- Where a toy excavator's dummy hydraulic hoses seem to enter the machine. One sits on the house roof, one on a pedestal about 9 mm wide at the boom's foot; one design serves both.
- Datum: midpoint between two 2.9 mm mounting holes, 10 mm apart, in ABS walls of 1.8 mm.
- Hoses: soft, 2.8 mm thick. On the roof, two arrive sideways along the holes' line and end 13 mm from the datum, their centres 2 mm above the seat.
- On the pedestal, two come from above, 7.5 mm either side of the datum, and end 4.5 mm above the seat.
- Cemented in place; a child may tug at the hoses.
- 120,000 a year.

Both hose layouts fit one bar if its ends serve the roof and its top serves the pedestal. The bar is 26 mm long, so its ends meet the sideways hoses at 13 mm. Its hollow is 3.5 mm high, to take in a hose that spans 0.6 to 3.4 mm; with the 1.4 mm top the bar is 4.9 mm high. On top, round nubs of 5 mm rise to 5.9 mm at ±7.5 mm, where the hoses from above go in; a third nub, of 4 mm, stands between.

The width of 8 mm stays on the pedestal. Black ABS, injection moulded, bonds to the ABS below. The bar is hollow with 1.4 mm walls so that its top sinks less, and the sides have 5° of draft. Over the 2.6 mm pegs, which are thicker than the top, faint sink marks may still show beside the nubs.

Two 2.6 mm pegs pass through the 1.8 mm walls and take the cement. With two of them the bar can't twist when a hose is pulled.

On a hose that only butts on a flat face, cement has about 6 mm² and a tug can tear it off. So the bar has openings that let each hose run 4 mm in: a 2.9 mm hole through each outer nub and the top below it, and in each end wall a slot 2.9 mm wide and 3.5 mm high, open at the seat. A thick cement that fills the hollow's ends then surrounds the hose, on about 35 mm². The outer nubs are 5 mm across, to keep 1 mm of wall round the holes. Each hole would overlap a round peg beside it by 0.25 mm, so each peg has a flat 0.4 mm deep down its whole outer side, facing the bar's end. In either place the two openings that take no hose stay open to view, like spare ports.

The hoses' designer is asked to cut them longer to reach that far in, by 4 mm on the roof and by 2.6 mm on the pedestal, and to let those on the pedestal come down upright into the nubs.

The part in CadQuery (millimetres):

```python
"""Hose manifold."""

import cadquery as cq

FINE = 0.6
PEG = 2.6
TRIM_PEGS = 10
HOSE_Y = 7.5
HOSE_HOLE = 2.9  # for a hose of 2.8 and its cement


def both(half):
    return [(0, -half), (0, half)]


def tile(long, wide, r):
    return cq.Sketch().rect(long, wide).vertices().fillet(r)


def peg(spots, d, z0, z1):
    """Straight pegs with a lead-in at the free end z1."""
    return (
        cq.Workplane("XY", origin=(0, 0, z1))
        .pushPoints(spots)
        .circle(d / 2)
        .extrude(z0 - z1)
        .faces("<Z")
        .chamfer(0.3)
    )


def trim_block(long, wide, high, draft):
    """A hollow black fitting on two pegs."""
    block = cq.Workplane("XY").placeSketch(tile(wide, long, 1.5)).extrude(high, taper=draft)
    hollow = cq.Workplane("XY").placeSketch(tile(wide - 2.8, long - 2.8, 1)).extrude(high - 1.4, taper=draft)
    return block.cut(hollow).union(peg(both(TRIM_PEGS / 2), PEG, high - 1.4, -2.4))


nubs = both(HOSE_Y)
bosses = (
    cq.Workplane("XY", origin=(0, 0, 4.9))
    .circle(4 / 2)
    .extrude(1)
    .pushPoints(nubs)
    .circle(5 / 2)
    .extrude(1)
)

# for the hoses from above
hose_holes = cq.Workplane("XY", origin=(0, 0, 3)).pushPoints(nubs).circle(HOSE_HOLE / 2).extrude(3)

# for the sideways hoses
side_slots = cq.Workplane("XY").pushPoints(both(12.5)).rect(HOSE_HOLE, 3).extrude(3.5, taper=FINE)

# flats 0.4 deep, which keep the pegs clear of the hoses
flats = (
    cq.Workplane("XY", origin=(0, 0, -3))
    .pushPoints(both((TRIM_PEGS + PEG) / 2))
    .rect(3, 0.8)
    .extrude(6.5)
)

manifold = (
    trim_block(26, 8, 4.9, 5)
    .union(bosses)
    .cut(hose_holes)
    .cut(side_slots)
    .cut(flats)
)

result = manifold
```
